A ring magnet, 28 × 39 × 4 mm, sits loosely on a piston's 27.9 mm hub and needs something to keep it there. The hub's front face is the datum, and the magnet's face lies up to 0.1 mm behind it. Ahead of the datum comes the piston rod. Its 10.03 mm spigot passes through into the piston, and its shoulder, 15.3 mm across at the contact, presses on whatever lies between with up to 1.6 kN as the return stroke stops.

The piece also ends the outward stroke by striking a urethane ring, 22 to 30 mm across, with a peak of about 3 kN. Switches outside the 40 mm bore sense the magnet, so its field must not be short-circuited. The piece may be up to 3 mm thick. Make 3,000 a year.

A plain flat washer does all of this. Steel would draw the magnet's field, so I cut it by laser from 5052-H32 sheet, then tumble it. No press tool is needed.

At 38 mm across it covers 5 mm of the magnet's 5.5 mm width and stays 1 mm clear of the bore all round. The hole is 10.2 mm, loose on the spigot, because the piston's own seat does the centring.

I take 2.28 mm stock sheet as it comes. The rod's shoulder bears on about 102 mm², so 1.6 kN gives 16 MPa. About two thirds of the urethane ring's contact lies in front of the solid hub and the rest overhangs it by little more than 1 mm, so the disc is mostly squeezed and little bent.

CAD program (build123d, mm):

```python
"""Magnet holder. Its front face, toward the rod's shoulder, is at z = 0; its back lies on the hub's front face, at z = -HOLDER_T."""

from build123d import *

HOLDER_D = 38
HOLDER_T = 2.28  # stock sheet
HOLDER_PLAY = 0.2
SPIGOT_D = 10
HOLDER_BORE = SPIGOT_D + HOLDER_PLAY

with BuildPart() as holder:
    with BuildSketch():
        Circle(HOLDER_D / 2)
        Circle(HOLDER_BORE / 2, mode=Mode.SUBTRACT)
    extrude(amount=-HOLDER_T)

result = holder.part
```
